The front of a delivery robot's load deck stands on two of these, above a cast chassis and just behind a lidar scanner.

- The deck's underside is 131.2 mm above the chassis' top face, and must lie level.
- Chassis (4 mm thick here) and deck (4.76 mm) each have a 6.6 mm hole on the part's axis, reached from below and from above.
- About 106 mm up, the part passes through an 18 mm hole in a plastic lid without touching it.
- The lidar stands 89 mm ahead and 52 mm to the side. It is blind within 45° of straight back, and the part must stay inside that sector.
- One of them may briefly carry the whole 450 N from above.
- 6,000 a year.

Strength hardly matters here: 450 N on a 16 mm bar with an M6 thread in its end is under 3 MPa. Length and slimness matter more. Seen from the lidar, the axis lies atan(52/89) = 30° off straight back, and a radius of 8 mm at 103 mm adds less than 5°, so the bar stays within the blind 45°. It also leaves 1 mm all round in the lid's hole.

A round 6061 bar, turned to 131.24 mm with both ends faced, keeps the deck level. Each end has a blind M6 thread 16 mm deep. A 16 mm screw reaches 12 mm into it through the chassis and 11 mm through the deck, so it never bottoms. Both ends are the same, so the part cannot be fitted upside down. A 0.5 mm chamfer takes off the burr.

The model, in build123d:

```python
"""Pillar."""

from math import radians, tan
from build123d import *

PITCH = {2: 0.4, 3: 0.5, 4: 0.7, 5: 0.8, 6: 1.0, 8: 1.25}
PLATE = 4.76
CHASSIS_TOP = 112
END_THREAD = 16
PILLAR_D = 16
DECK_TOP = 248
Z = Vector(0, 0, 1)
CUT, ON_FLOOR = Mode.SUBTRACT, (Align.CENTER, Align.CENTER, Align.MIN)
DECK_Z = DECK_TOP - PLATE
RISER_H = DECK_Z - CHASSIS_TOP


def outline(points):
    """A polygon through (u, v), or (u, v, r) for a rounded corner."""
    with BuildSketch() as sketch:
        with BuildLine():
            Polyline([p[:2] for p in points], close=True)
        make_face()
        for u, v, r in (p for p in points if len(p) == 3):
            fillet(sketch.vertices().sort_by_distance((u, v, 0))[0], r)
    return sketch.sketch


def blind_thread(at, way, depth, d):
    """A tapped hole, with the drilled room under the tap."""
    core, tip = (d - PITCH[d]) / 2, depth + 2 * PITCH[d] + 0.3 * d
    return Plane(at, z_dir=way) * turned([(0, 0), (d / 2, 0), (d / 2, depth), (core, depth), (core, tip - core * tan(radians(20))), (0, tip)])


def turned(points):
    """A body of revolution about z through (radius, z)."""
    with BuildPart() as part:
        with BuildSketch(Plane.XZ):
            add(outline(points))
        revolve()
    return part.part


d = PILLAR_D
length = RISER_H

with BuildPart() as part:
    Cylinder(d / 2, length, align=ON_FLOOR)
    chamfer(part.edges().filter_by(GeomType.CIRCLE), 0.5)
    add([blind_thread((0, 0, 0), Z, END_THREAD, 6), blind_thread((0, 0, length), -Z, END_THREAD, 6)], mode=CUT)

result = part.part
```
